The cast base of a 26 kg vacuum pump is open below and holds mains wiring and a power supply. We need the plate that closes it, keeps fingers out and lets the supply breathe.

Measure in mm from the centre of the opening: x toward the pump's front, y to its left, seen from above.

- **Opening:** 253 × 183 at its rim, narrowing to 252.7 × 182.7 where the plate lies, against cast bosses.
- **Feet:** rubber, 20 across, at (−123, ±50) and (115, ±78). An M4 screw through each foot and the plate enters an 8 mm boss.
- **Supply fan:** 70 square, centred at (−79, 24.5), 0.5 above the plate, drawing air up through it.
- **Earth stud:** M4, pressed in at (59, −40).

The pump's weight passes from the feet through the plate into the bosses. Tipped onto two feet, it puts 26 × 9.81 / 2 = 128 N on each. Air is room air at 5 to 40 °C. Yearly need: 3,000.

Galvanised steel sheet, 1.5 mm thick, closes the base at low cost, resists rust without paint and holds a pressed-in earth stud. It is flat, so laser cutting finishes it.

At 252 × 182 mm the plate has about 0.3 mm of play all round in the opening. The feet and their screws clamp it, so it needs no screws of its own.

Each foot screw passes a slot 4.5 mm wide. The rear screws stand only 3 mm from the plate's edge, where a round hole would leave 0.75 mm of metal, so those slots run out through the edge. Beside a slot, a boss still bears on about 16 mm²; 128 N there gives 8 MPa, which is little for steel.

Under the supply's fan are nine slots, 66 × 4.5 mm, with 3 mm bars between them. They open 9 × 293 = 2,637 mm², yet are too narrow for a finger. A 4 mm hole takes the earth stud.

CAD program (OpenSCAD, mm):

```openscad
// Bottom plate, with its underside at z = 0.
// Here x starts 177 mm behind the centre of the opening; y starts at the centre.

$fn = 96;

BASE_X = 47;
BASE_L = 260;
BASE_W = 190;
BASE_WALL = 3.5;
FEET = [for (p = [[54, 50], [292, 78]], way = [-1, 1]) [p[0], way * p[1]]];
BOTTOM_T = 1.5;
BOTTOM_STUD = [236, -40];
SUPPLY = [98, 24.5];
SUPPLY_FAN = [70, 10];

// A rectangle with round corners.
module rounded_rectangle(size, radius) {
    offset(r = radius)
        square([size[0] - 2 * radius, size[1] - 2 * radius], center = true);
}

// A slot along x, with its length measured over the round ends.
module slot(length, width) {
    hull()
        for (way = [-1, 1])
            translate([way * (length - width) / 2, 0])
                circle(d = width);
}

linear_extrude(BOTTOM_T)
    difference() {
        translate([BASE_X + BASE_L / 2, 0])
            rounded_rectangle([BASE_L - 2 * BASE_WALL - 1, BASE_W - 2 * BASE_WALL - 1], 3);

        for (at = FEET)
            translate(at)
                slot(11, 4.5);

        // the power supply's fan draws room air here
        translate(SUPPLY)
            for (i = [-4:4])
                translate([0, i * 7.5])
                    slot(SUPPLY_FAN[0] - 4, 4.5);

        translate(BOTTOM_STUD)
            circle(d = 4);
    }
```
